With this knob the owner of a robotic mower sets the cutting height, and a strong hand may twist it against its end stop with 3 N m, in sun, rain and with muddy gloves. Heights are from the lid's flat roof, on the knob's axis: its shaft turns in a bore of 14.4 mm from -7.7 to 4 mm, sealed by an O-ring 14 x 2 at the lower end, in a seat 17.2 mm across that is open below, and drives a slot 14.2 mm round and 9.2 mm across its flats from -14 to -8 mm, where a 6.3 mm screw from below holds the two together. A housing on the roof, at the grip's +x end when the knob is at mid-turn, leaves 34.6 mm radius, the knob turns 160 degrees either way from there, the cover round the knob has a hole of 35 mm radius from 7.5 to 9 mm, the mower's height limit is at 54 mm, and 30,000 are made a year.

Cap, grip and shaft are one ASA moulding, which keeps its colour in the sun and leaves no joint for the twist to loosen.

The cap is 68 mm across, and its skirt stands on the roof, so a push from above goes into the lid. Across it runs a raised grip, 54 mm long at half height: 3 N m is then about 56 N at each end. The top is 23 mm above the roof.

The shaft is 13.95 mm thick at its tip, with two flats 9 mm apart over the last 6 mm. At 3 N m they press on the slot with about 27 MPa at most, which ASA bears. A cored hole of about 5 mm takes the screw.

The shaft's tip and the shoulder above its flats have edges rounded to a radius of 0.6 mm. In its seat the O-ring is only 13.2 mm wide inside, so sharp edges would catch it by about 0.4 mm a side as the shaft goes in from above, and could cut it or push it out. The radii spare the ring from cuts but do not hold it in its open seat: a tube of 14.4 mm bore, held against the seat from below, must back it until the shaft is in.

Cap and grip are hollow with 2.5 mm walls, which cool evenly, except in the middle, where the shaft fills the grip's hollow. There the plastic is about 6 mm thick between the cored hole and the grip's flanks, cools last and will leave sink marks on them. They cost looks, not strength, and the flanks need a coarse grain to mask them.

The gate is at the skirt's foot, hidden by the cover, and at the -x end, which never passes the housing on the roof. Elsewhere its stub could rub there, with only 0.3 mm between.

The part in build123d (millimetres):

```python
"""Dial. About its own axis, with z measured up from the lawn: the lid's roof lies on z = 216. The grip lies along x."""

import math
from build123d import *

WALL = 3
TRIM = 2.5
DRAFT, PIN_DRAFT = 1.5, 0.6
COVE = 1.5
DIAL_D = 68
DIAL_RIM_Z = 227
DIAL_TOP_Z = 239
ROOF_Z = 216
DRIVER_Z = 199
DIAL_SHAFT_D = 14
DIAL_FLATS = 9
FLATS_L = 6
RING_LEAD = 0.6  # radius of the shaft's edges that pass the O-ring


def tan(degrees):
    return math.tan(math.radians(degrees))


def outline(corners, grow=0.0, z=0.0, least=0.5):
    """A face through corners (x, y, radius), counter-clockwise, grown all round by grow; a radius shrinks no further than least."""
    points, stations = [Vector(c[0], c[1], z) for c in corners], []
    for k, p in enumerate(points):
        a, b = (p - points[k - 1]).normalized(), (points[(k + 1) % len(points)] - p).normalized()
        turn = math.atan2(a.cross(b).Z, a.dot(b))
        if abs(turn) < 1e-6:
            continue
        out = (a + b).cross(Vector(0, 0, 1)).normalized()
        p, r = p + out * (grow / math.cos(turn / 2)), corners[k][2] if len(corners[k]) > 2 else 0
        r = max(r + math.copysign(1, turn) * grow, least) if r else 0
        leg, sag = r * abs(math.tan(turn / 2)), math.copysign(r / math.cos(turn / 2) - r, turn)
        stations.append((p - a * leg, p - out * sag, p + b * leg, r))
    edges = []
    for k, (first, middle, last, r) in enumerate(stations):
        if (first - stations[k - 1][2]).length > 1e-6:
            edges.append(Edge.make_line(stations[k - 1][2], first))
        if r:
            edges.append(Edge.make_three_point_arc(first, middle, last))
    return Face(Wire(edges))


def oblong(width, length, radius, at=(0, 0)):
    return [(at[0] + sx * width / 2, at[1] + sy * length / 2, radius) for sx, sy in ((1, -1), (1, 1), (-1, 1), (-1, -1))]


def block(corners, z0, z1, grow=0.0, draft=DRAFT, least=0.5):
    """The outline at z0, drawn to z1; it narrows by the draft on its way."""
    if not draft:
        return Solid.extrude(outline(corners, grow, z0, least), (0, 0, z1 - z0))
    return Solid.make_loft([outline(corners, grow, z0, least).outer_wire(), outline(corners, grow - abs(z1 - z0) * tan(draft), z1, least).outer_wire()], ruled=True)


def posts(places, d, root, tip, draft=PIN_DRAFT):
    """Round bosses or core pins along z: d across at the tip, thicker by the draft at the root."""
    wide = d / 2 + abs(tip - root) * tan(draft)
    way = (0, 0, 1 if tip > root else -1)
    if not draft:
        return [Solid.make_cylinder(d / 2, abs(tip - root), Plane((x, y, root), z_dir=way)) for x, y in places]
    return [Solid.make_cone(wide, d / 2, abs(tip - root), Plane((x, y, root), z_dir=way)) for x, y in places]


def bores(places, d, z0, z1):
    return posts(places, d, z0, z1, 0)


def pilots(places, d, mouth, floor):
    """Cored holes that narrow by the draft from d, a little way inside their mouth."""
    return posts(places, d - 2 * (abs(floor - mouth) - 4) * tan(PIN_DRAFT), mouth, floor)


def turned(profile):
    """A profile (radius, z) turned about z."""
    return Solid.revolve(Face(Wire.make_polygon([(r, 0, z) for r, z in profile])), 360, Axis.Z)


def inside_edges(shape, least=30, way=1):
    """The edges where two faces meet in an inside corner, turning by more than so many degrees; with way -1, in an outside corner."""
    sides, found = {}, []
    for face in shape.faces():
        for edge in face.edges():
            sides.setdefault(edge, []).append((face, edge))
    for (a, edge), (b, _) in (pair for pair in sides.values() if len(pair) == 2):
        m, n = (face.normal_at(edge.position_at(0.5)) for face in (a, b))
        if m.get_angle(n) > least and m.cross(n).dot(edge.tangent_at(0.5)) * way < 0:
            found.append(edge)
    return ShapeList(found).sort_by(Axis((0, 0, 0), (1, math.e, math.pi)))  # along a skew line, so that no two edges tie


def crowned(solid, radius, way=1):
    """A solid with the edge of its top rounded; with way -1, that of its bottom."""
    return solid.fillet(radius, solid.faces().sort_by(Axis.Z)[-1 if way > 0 else 0].edges())


def dial_body(inset=0.0):
    r = DIAL_D / 2 - inset
    cap = turned([(0, ROOF_Z - (inset > 0)), (r + 0.3, ROOF_Z - (inset > 0)), (r, DIAL_RIM_Z - inset * 0.7), (r - 6, DIAL_RIM_Z + 2 - inset), (0, DIAL_RIM_Z + 3 - inset)])
    sections = ((DIAL_RIM_Z - 1 - inset, 31, 13, 0), (DIAL_RIM_Z + 6 - inset * 0.5, 27, 8.5, 0), (DIAL_TOP_Z - 2 - inset * 0.6, 23, 7, 0), (DIAL_TOP_Z - inset, 18, 5, inset * 0.6))
    grip = Solid.make_loft([outline(oblong(2 * a, 2 * b, b * 0.9), more - inset, z).outer_wire() for z, a, b, more in sections])
    return cap.fuse(grip)


with BuildPart() as dial:
    add(dial_body())
    add(dial_body(TRIM), mode=Mode.SUBTRACT)
    fillet(inside_edges(dial.part, 45), COVE)
    # the shaft with two flats; its tip and the shoulder above them are rounded, to spare the O-ring
    tip, shoulder = DRIVER_Z + WALL, DRIVER_Z + WALL + FLATS_L
    # what the flats' cutters leave above the shoulder is 0.01 wider than the shaft, so that no faces coincide
    shaft, above = (crowned(posts([(0, 0)], d, DIAL_TOP_Z, z)[0], RING_LEAD, -1) for d, z in ((DIAL_SHAFT_D - 0.05, tip), (DIAL_SHAFT_D + 0.1, shoulder)))
    add(shaft.cut(bores([(0, 0)], DIAL_D, DIAL_RIM_Z, DIAL_TOP_Z + 1)[0].cut(dial_body(TRIM / 2))))
    add([block(oblong(16, 4, 0, (0, s * (DIAL_FLATS / 2 + 2))), tip - 0.1, shoulder + 1, draft=PIN_DRAFT).cut(above) for s in (1, -1)], mode=Mode.SUBTRACT)
    add(pilots([(0, 0)], 5, DRIVER_Z + WALL, DIAL_TOP_Z - TRIM), mode=Mode.SUBTRACT)

result = dial.part
```
